This is the last moving part of a robot arm: it joins the output of the last gearbox to whatever tool the user bolts on.

- Tool side, ISO 9409-1-160-11-M12: 200 mm outside, 100 mm centring bore, eleven M12 threads that take 18 mm, and one 12 mm pin hole, all at 30° on a 160 mm circle.
- Gearbox output: 130 mm round face, eight M10 threads on a 76 mm circle, one 8 mm dowel at 38 mm radius, midway between two of them, which stands 10 mm out of a blind hole. The tool face lies 26 mm in front of it.
- The gearbox's fixed case begins 13 mm behind the output face.
- A pointer on the housing aims at the rim, opposite the pin hole and 24 mm behind the tool face; zero must be readable there.
- Loads: 1.7 kNm twist and 1.7 kNm bending at peak.
- Splashing water. 1,000 a year.

Both faces are given, so the work is to connect them in 26 mm. I make a disc 30 mm thick whose back is recessed by 4 mm over the 130 mm output. The recess centres it, and the rim still clears the fixed case by 9 mm. The full thickness at the rim gives the blind M12 threads their 18 mm, with metal behind them.

The gearbox screws must not stand in the tool's way. They sit in an 18 mm deep front recess, 95 mm across behind the 100 mm centring bore, on an 8 mm web. Bending pulls on the worst screw with 4 × 1,700 / (8 × 0.076) = 11.2 kN, which M10 takes easily. Twist decides their grade, which must be 12.9: at about 50 kN each and a friction of 0.15 they hold 8 × 50 × 0.038 × 0.15 = 2.3 kNm against the 1.7. Grade 10.9, at about 43 kN, would hold 2.0, which leaves too little for the scatter of a torque wrench. Grade 8.8, at about 30 kN, would hold only 1.4 and slip. The dowel hole goes through the web, as the pin stands 10 mm out of the gearbox and the web is 8 mm thick. The pin stays in the gearbox when the disc comes off, and must not be hammered from the front, since its hole there is blind.

C45 bar is strong enough unhardened and holds threads that are used often. It is turned, drilled and blackened, since paint would spoil the fits. Blackening alone rusts in splashing water, so the disc also gets a film of rust-preventing wax, renewed at each service. Where it meets the gearbox, both faces must be free of wax and degreased with solvent before they are joined: greasy, at a friction of about 0.1, the screws would hold only 1.5 kNm and slip. A 4 mm hole in the rim marks zero.

The model, in CadQuery:

```python
"""Turning disc."""

import math
import cadquery as cq

TOOL_FACE = 200
LEAD_IN = 0.8
PITCH = {12: 1.75}
TAP_DRILL = {12: 10.2}
CLEARANCE = {10: 11}
ZERO_TIP = 88

OUTPUT, OUTPUT_CIRCLE, OUTPUT_SCREWS = 130, 76, (8, 10)  # count, size
DISC_D, DISC_T, DISC_BORE, DISC_CIRCLE, DISC_RECESS = 200, 30, 100, 160, 4  # ISO 9409-1-160-11-M12
STAY_SCREWS = (88, 106, TOOL_FACE - 12)


def polar(r, angle):
    return r * math.cos(math.radians(angle)), r * math.sin(math.radians(angle))


def blind_holes(plane, d, deep, core, end):
    """Holes of diameter d that go on at the core's diameter and end in a drill point, at the plane's points."""
    tool = (
        cq.Workplane("XZ")
        .polyline([(0, 1), (d / 2, 1), (d / 2, -deep), (core / 2, -deep)])
    )
    if end > deep:
        tool = tool.lineTo(core / 2, -end)
    tool = tool.lineTo(0, -end - 0.3 * core).close().revolve(360, (0, 0, 0), (0, 1, 0)).val()
    return plane.eachpoint(lambda loc: tool.moved(loc), True)


def tapped(plane, size, depth):
    return blind_holes(plane, size, depth, TAP_DRILL[size], depth + 2 * PITCH[size])


def reamed(plane, d, depth):
    return blind_holes(plane, d, depth + 1, d - 0.2, depth + 1)


# Blackened, then coated with rust-preventing wax, which is renewed at each service.
# Both faces of the gearbox joint are freed of wax and degreased before they are joined; its M10 screws are grade 12.9.
R, BORE_R, STEP_R, HUB_R, PILOT_R = DISC_D / 2, DISC_BORE / 2, (DISC_BORE - 5) / 2, 15, OUTPUT / 2
WEB_LOW, WEB_HIGH = DISC_RECESS - DISC_T, -18
TURNING_DISC = [
    (R - LEAD_IN, -DISC_T), (R, -DISC_T + LEAD_IN),
    (R, -LEAD_IN), (R - LEAD_IN, 0),
    (BORE_R + LEAD_IN, 0), (BORE_R, -LEAD_IN),
    (BORE_R, -7),
    (STEP_R + LEAD_IN, -7), (STEP_R, -7 - LEAD_IN),
    (STEP_R, WEB_HIGH),
    (HUB_R + LEAD_IN, WEB_HIGH), (HUB_R, WEB_HIGH - LEAD_IN),
    (HUB_R, WEB_LOW + LEAD_IN), (HUB_R + LEAD_IN, WEB_LOW),
    (PILOT_R, WEB_LOW),
    (PILOT_R, -DISC_T + LEAD_IN), (PILOT_R + LEAD_IN, -DISC_T),
]
TOOL_BOLTS = [polar(DISC_CIRCLE / 2, 90 + 30 * k) for k in range(1, 12)]
TOOL_PIN = polar(DISC_CIRCLE / 2, 90)

disc = cq.Workplane("XZ").polyline(TURNING_DISC).close().revolve(360, (0, 0, 0), (0, 1, 0))

# Through the web: the reducer's output screws and its dowel
count, size = OUTPUT_SCREWS
web = cq.Workplane("XY", origin=(0, 0, WEB_LOW - 1))
through = WEB_HIGH - WEB_LOW + 2
output_screws = web.polarArray(OUTPUT_CIRCLE / 2, 180 / count, 360, count).circle(CLEARANCE[size] / 2).extrude(through)
dowel = web.center(OUTPUT_CIRCLE / 2, 0).circle(8 / 2).extrude(through)

tool_screws = tapped(cq.Workplane("XY").pushPoints(TOOL_BOLTS), 12, 18)
tool_pin = reamed(cq.Workplane("XY").pushPoints([TOOL_PIN]), 12, 15)

# The hole in the rim that the housing's pointer aims at
zero_z = STAY_SCREWS[0] + ZERO_TIP - TOOL_FACE
zero_mark = reamed(cq.Workplane("XZ", origin=(0, -DISC_D / 2, zero_z)).pushPoints([(0, 0)]), 4, 4)

result = disc.cut(output_screws).cut(dowel).cut(tool_screws).cut(tool_pin).cut(zero_mark)
```
